Three vacuum interrupters of a 12 kV, 1,250 A breaker need a common insulating body; 80 bodies are needed a year. The poles stand 275 mm apart on a steel shelf, 690 mm wide, that reaches 215 mm in front of their axes and 95 mm behind; heights count from its top, which has M10 threads at x = ±137 and y = ±45 mm from the middle pole's axis. Each interrupter, 96 mm in diameter, sits between 260 and 430 mm, and copper arms 49 mm in diameter lead back from it at 205 and 480 mm, through 96 mm openings in an earthed wall 190 mm behind the axes and in the metal shutter just before it, to bare contacts that start at 260 mm. Contact springs push each pole upward with 1.8 kN as long as the breaker is closed.

The body must hold three poles in line and insulate six arms where they pass earthed metal, against an impulse of 75 kV. Cast epoxy does both in one piece, and a mould pays at this volume since it replaces separate tubes, sleeves and a frame.

Each pole is a tube, 124 mm outside and 96.2 mm inside at its waist, open at both ends so that its cores draw up and down and the interrupter slides in. The shrinking resin would seize on parallel cores, so all bores have 0.5 degrees of draft toward their open ends, and the sleeves' outsides as much toward the tubes. The tube's cores meet at the interrupter's middle, which leaves 0.8 mm round its ends; the arms have 2 mm round them at the sleeves' ends. Adhesive fills both, while a jig holds the arms in line. Six sleeves, 70 mm at their ends, surround the arms with 9.7 mm of resin in the wall openings, leave 12.4 mm of air there, and end 1 mm before the contacts. That isn't enough alone: a 75 kV impulse takes 120 mm of air, and from the openings' edges to the bare contacts there are only 70 mm. So the designers of the wall and the shutter are asked for insulating sheet out to 135 mm from each arm's axis. From there to the contacts, which are 36 mm in radius, it is √(70² + 99²) = 121 mm; with metal any nearer, the breaker fails the impulse.

The tubes share a foot of 690 x 140 x 40 mm with four 11 mm holes between the poles, for bolts M10 x 50. There the outer pole's pull makes 1.8 kN x 138 mm = 248 N m, or about 8 MPa. That load is permanent, so creep has to be tested. Stiffness sets the thickness: with resin of 10,000 MPa, a foot of 20 mm lets the outer poles tilt by 0.015 rad, which puts their upper arms 7 mm out of line. Twice the thickness is eight times as stiff, and leaves 0.9 mm.

CAD program (FreeCAD, mm):

```python
"""Pole casting. Three tubes on one foot; its sleeves put 10 mm of resin round each arm where it passes the shutter and the contact wall.

The shelf's top lies at z = 370 and the poles' axes at y = 430; the arms point toward +y."""

import FreeCAD as App
import Part
from FreeCAD import Vector

SIDES = (-1, 1)
CLEAR = {5: 5.5, 6: 6.6, 8: 9, 10: 11, 12: 13.5, 16: 17.5}  # clearance holes by screw size
PHASES, WIDE_PITCH = (-1, 0, 1), 275
BAY = 750
WIDE_BAY = 1125
POLE_PITCH = {BAY: 210, WIDE_BAY: WIDE_PITCH}
CONTACT_Z = (575, 850)
CONTACT_D = 49
TULIP_Y = 690
SHIELD_TOP = 1040
POLE_Y = 430
POLE_D = 124
BOTTLE_D = 96
POLE_BOLTS = [(sx * 137, POLE_Y + sy * 45) for sx in SIDES for sy in SIDES]
SHELF_Z = 370
SHELF_HALF = 345
FOOT_T = 40  # at 20 the outer poles would tilt out of line
DRAFT = 0.0087  # half a degree, as a slope
WAIST_Z = 715  # where a tube's two cores meet, at the interrupter's middle
SEAT_Y = POLE_Y + 40  # where the arms' bores start, just inside the tubes


def drafted(d, start, way, length):
    """A cone d wide at its start, which widens by the draft along its way."""
    return Part.makeCone(d / 2, d / 2 + length * DRAFT, length, start, way)


def cylinder_z(d, x, y, z0, z1):
    return Part.makeCylinder(d / 2, z1 - z0, Vector(x, y, z0))


def contact_spots(bay):
    return [(p * POLE_PITCH[bay], z) for z in CONTACT_Z for p in PHASES]


def pole_xs():
    return [p * WIDE_PITCH for p in PHASES]


spots = contact_spots(WIDE_BAY)

foot = Part.makeBox(2 * SHELF_HALF, 140, FOOT_T, Vector(-SHELF_HALF, POLE_Y - 70, SHELF_Z))
foot = foot.makeFillet(30, [e for e in foot.Edges if e.BoundBox.ZLength > 1])
tubes = [cylinder_z(POLE_D, x, POLE_Y, SHELF_Z, CONTACT_Z[1] + 70) for x in pole_xs()]
sleeves = [drafted(70, Vector(x, TULIP_Y - 1, z), Vector(0, -1, 0), TULIP_Y - 1 - POLE_Y) for x, z in spots]
poles = foot.multiFuse(tubes + sleeves).removeSplitter()

bores = [drafted(BOTTLE_D + 0.2, Vector(x, POLE_Y, WAIST_Z), Vector(0, 0, 1), SHIELD_TOP - WAIST_Z) for x in pole_xs()]
bores += [drafted(BOTTLE_D + 0.2, Vector(x, POLE_Y, WAIST_Z), Vector(0, 0, -1), WAIST_Z - SHELF_Z) for x in pole_xs()]
bores += [drafted(CONTACT_D + 0.2, Vector(x, SEAT_Y, z), Vector(0, 1, 0), TULIP_Y - SEAT_Y) for x, z in spots]
bores += [drafted(CLEAR[10], Vector(x, y, SHELF_Z + FOOT_T), Vector(0, 0, -1), FOOT_T) for x, y in POLE_BOLTS]
for bore in bores:
    poles = poles.cut(bore)

result = poles.removeSplitter()
Part.show(result)
```
